- Job: closes the rear corner of an instrument frame, and carries the rear panel with its fans (0.6 kg over two posts) and a hatch. One stands at each side; 600 a year.
- Datum: centre plane x = 0, bench z = 0; sizes in mm.
- In front: an upright's rear edge, x 148.5 to 158.5, tapped M3 at x 152.5, z 120 and 430, and M4 at x 153, z 42, 195 and 348 for screws that come through the cover's flange.
- Behind, 6 from that edge: the cover's flange, which must lie flat. The cover's inside face is at x 158.5.
- Rear panel: M4 screws at x 136, z 240 and 464, and at one side also z 98. Hatch: M3 at x 142.5, z 33 and 63.
- Top rail in front: tapped M3 at x 133 and 143, z 491.
- At one side only, an 80 mm square fan reaches x 135, centred at z 293, and lifts 9 with its panel; an inlet's nut reaches x 134.2 at z 47.
- Base top z 28; roof above z 510, with a rear flange that lies flat behind the part from z 484 up.

The neighbours set a 6 mm gap, so the post is a flat strip of 6 mm 6061 plate, laser-cut, then drilled, countersunk and tapped in a jig. It runs from x 127 to 157 and from the base at z 28 to z 498.

The panel's M4 and the hatch's M3 threads go straight into the plate: 6 mm is 1.5 diameters for M4, so no nuts are needed. The cover's screws pass through 4.5 mm holes into the upright.

Screws into upright and top rail are countersunk, because the flanges of cover and roof lie on them. I countersink these holes on both faces. The same piece, turned half round, then serves the other side, and 2.7 mm of straight hole remains between the cones.

Two notches clear the one-sided parts. The fan's runs from z 250 to 345 and back to x 138: 3 mm clear, plus the 9 mm of lift. The inlet's runs back to x 136.

The part in CadQuery (millimetres):

```python
"""Rear post. Drawn in (x, z) about its mid-plane; countersunk on both faces, so that one piece serves both sides."""

import cadquery as cq

CLEAR = {2.5: 2.9, 3: 3.4, 4: 4.5, 5: 5.5}
SUNK = {3: (6.72, 1.86, 2), 4: (8.96, 2.48, 2.5)}
SKIN = 1.5  # covers: thickness and inside bend radius
BEND = 2 * SKIN
HALF = 160  # half the tower's width
COVER_SCREW_X, COVER_SCREW_Z = 153, (42, 195, 348)
PANEL_SCREW_X, KEYHOLE_Z, KEYHOLE_DROP, PANEL_MID_Z, PANEL_LOW_Z = 136, 464, 9, 240, 98
FANS = [(-95, 293), (77, 313)]
FAN = 80
HATCH_SCREW_X, HATCH_SCREW_Z = 142.5, (33, 63)
INLET = (-111, 47)
FOOT_H = 20
BASE_T = 8
BASE_Z = FOOT_H + BASE_T
POST_T, POST_X, POST_TOP = 6, (127, HALF - BEND), 498
POST_SCREW_X, POST_SCREW_Z = 152.5, (120, 430)
TOP_RAIL_SCREWS = [(x, 491) for x in (133, 143)]

x0, x1 = POST_X
notches = [(FANS[0][1] + FAN / 2 + 3 + KEYHOLE_DROP, FANS[0][1] - FAN / 2 - 3, 138), (INLET[1] + 8, INLET[1] - 8, 136)]  # for the fan and the inlet's nut
top = POST_T / 2
cuts = [corner for high, low, x in notches for corner in ((x0, high), (x, high), (x, low), (x0, low))]
sunk_screws = [(POST_SCREW_X, h) for h in POST_SCREW_Z] + TOP_RAIL_SCREWS

front = cq.Workplane("XY", origin=(0, 0, top))
back = cq.Workplane(cq.Plane(origin=(0, 0, -top), xDir=(1, 0, 0), normal=(0, 0, -1)))  # its y runs down the post

post = (
    cq.Workplane("XY")
    .polyline([(x0, BASE_Z), (x1, BASE_Z), (x1, POST_TOP), (x0, POST_TOP), *cuts])
    .close()
    .extrude(top, both=True)
    # the notches' inner corners
    .edges("|Z")
    .edges(cq.selectors.BoxSelector((x0 + 1, BASE_Z, -top), (x1 - 1, POST_TOP, top)))
    .fillet(3)
)
post = (
    post.copyWorkplane(front)
    .pushPoints([(COVER_SCREW_X, z) for z in COVER_SCREW_Z])
    .hole(CLEAR[4])
    .copyWorkplane(front)
    .pushPoints([(PANEL_SCREW_X, z) for z in (PANEL_LOW_Z, PANEL_MID_Z, KEYHOLE_Z)])
    .hole(4)
    .copyWorkplane(front)
    .pushPoints([(HATCH_SCREW_X, z) for z in HATCH_SCREW_Z])
    .hole(3)
    .copyWorkplane(front)
    .pushPoints(sunk_screws)
    .cskHole(CLEAR[3], SUNK[3][0], 90)
    .copyWorkplane(back)
    .pushPoints([(x, -z) for x, z in sunk_screws])
    .cskHole(CLEAR[3], SUNK[3][0], 90)
)

result = post
```
